A mecanum wheel of 152 mm carries fifteen free rollers between two identical side plates. Design the plate for this hand: seen from either side, each roller's near end lies anticlockwise of its far end.

- The plates' inner faces are 44 mm apart, on a spacer with a 26 mm centring boss standing out 1.7 mm.
- Three M4 screws on a 47.5 mm circle clamp the wheel.
- Roller axes lie 66.5 mm from the wheel's axis, at 45 degrees to it, 24 degrees apart.
- Each axle is 3.9 mm across and needs a seat square to it at both ends; the seats are 39.6 mm apart.
- Nothing but rollers may touch the floor.
- The wheel carries 67 N laden and 100 N at worst, with 60 N sideways. Each roller seat is loaded once a turn, for at least 2.1 million turns.
- 800 plates a year, with no money for a press tool.

Fifteen seats at 45 degrees could be milled lugs, but bent tabs make them from one flat sheet. The plate is 2 mm 5052-H32, an alloy that bends well, laser-cut and folded over a 2 mm inner radius. Fitted face to face, the same plate serves both sides of the wheel.

Each tab is 18 mm wide at its bend and narrows to an eye of 5 mm radius with a 4.1 mm hole for the axle. The outermost corners stay within 73.5 mm of the wheel's axis, 2.5 mm inside the rolling circle.

The slit beside each tab is the weak spot, because the roller's load enters the disc there at every turn. It ends in a round relief of 2.5 mm radius, since a sharp end would start a crack.

The 26.3 mm centre hole fits over the boss. Six 4.5 mm holes on the 47.5 mm circle take the screws, 24 mm clear of the reliefs. The disc has no holes farther out: six more on a 96 mm circle would hold nothing, and would leave as little as 2.1 mm of metal beside the reliefs, just where the roller's load enters the disc.

The model, in build123d:

```python
"""Right star. Wheel plate of a right-hand wheel; its tabs bend down, toward the rollers."""

import math
from build123d import *

CLEAR = {2.5: 2.9, 3: 3.4, 4: 4.5, 5: 5.5, 6: 6.6}  # clearance holes, ISO 273
WHEEL_D = 152
ROLLERS = 15
ROLLER_D = 19
ROLLER_ANGLE = 45
ROLLER_R = (WHEEL_D - ROLLER_D) / 2
CORE_L = 38.8
TAB_GAP = CORE_L + 0.8
STAR_T = 2
STAR_GAP = 44
STAR_BEND = 2
STAR_HOLE, TAB_ROOT, TAB_TOP, TAB_R, TAB_HOLE, RELIEF_R = 26.3, 55, 73, 5, 4.1, 2.5
TAB_REACH = (STAR_GAP / 2 - TAB_GAP / 2 * math.cos(math.radians(ROLLER_ANGLE))) / math.sin(math.radians(ROLLER_ANGLE))
BEND_LEAD = STAR_BEND * math.tan(math.radians(ROLLER_ANGLE / 2))
BEND_Y = TAB_GAP / 2 / math.sin(math.radians(ROLLER_ANGLE)) - STAR_GAP / 2 - BEND_LEAD  # where a tab's bend begins
BOLT_PCD, BOLT_HOLES = 47.5, 6


def polar(r, angle):
    return r * math.cos(math.radians(angle)), r * math.sin(math.radians(angle))


def outline(*points):
    """A flat shape from its corners (x, y), or (x, y, radius) where they are round."""
    with BuildSketch() as flat:
        with BuildLine():
            Polyline(*[p[:2] for p in points], close=True)
        make_face()
        for x, y, radius in (p for p in points if len(p) == 3):
            fillet(flat.vertices().sort_by_distance((x, y, 0))[0], radius)
    return flat.sketch


def star_disc():
    """The part of a wheel plate that stays flat: a saw-tooth disc, with a round relief at each bend, where the roller's load enters it."""
    relief = (TAB_ROOT - RELIEF_R, BEND_Y)
    tooth = [(TAB_TOP, BEND_Y - 3), (TAB_TOP, BEND_Y), relief]
    rim = [polar(math.hypot(x, y), math.degrees(math.atan2(y, x)) + k * 360 / ROLLERS) for k in range(ROLLERS) for x, y in tooth]
    with BuildSketch() as disc:
        add(outline(*rim))
        with PolarLocations(0, ROLLERS), Locations(relief):
            Circle(RELIEF_R, mode=Mode.SUBTRACT)
        Circle(STAR_HOLE / 2, mode=Mode.SUBTRACT)
        with PolarLocations(BOLT_PCD / 2, BOLT_HOLES):
            Circle(CLEAR[4] / 2, mode=Mode.SUBTRACT)
    return disc.sketch


def star_tab():
    """One tab, from the end of its bend (y = 0) to the eye for the roller's axle."""
    eye = Vector(ROLLER_R, TAB_REACH - BEND_LEAD)

    def tangent(x, side):
        to = Vector(x, 0) - eye
        return eye + Vector(polar(TAB_R, math.degrees(math.atan2(to.Y, to.X) + side * math.acos(TAB_R / to.length))))

    with BuildSketch() as tab:
        with BuildLine():
            Polyline(tangent(TAB_ROOT, -1), (TAB_ROOT, 0), (TAB_TOP, 0), tangent(TAB_TOP, 1))
            ThreePointArc(tangent(TAB_TOP, 1), eye + Vector(0, TAB_R), tangent(TAB_ROOT, -1))
        make_face()
        with Locations(eye):
            Circle(TAB_HOLE / 2, mode=Mode.SUBTRACT)
    return tab.sketch


bend = Axis((0, BEND_Y, -STAR_BEND), (-1, 0, 0))
with BuildPart() as tab:
    with BuildSketch(Plane.XZ.offset(-BEND_Y)):
        with Locations((TAB_ROOT, 0)):
            Rectangle(TAB_TOP - TAB_ROOT, STAR_T, align=(Align.MIN, Align.MIN))
    revolve(axis=bend, revolution_arc=ROLLER_ANGLE)
    with BuildSketch(Plane(Pos(0, BEND_Y, -STAR_BEND) * Rot(-ROLLER_ANGLE, 0, 0) * Pos(0, 0, STAR_BEND))):
        add(star_tab())
    extrude(amount=STAR_T)
with BuildPart() as star:
    extrude(star_disc(), amount=STAR_T, dir=(0, 0, 1))
    with PolarLocations(0, ROLLERS):
        add(tab.part)

result = star.part
```
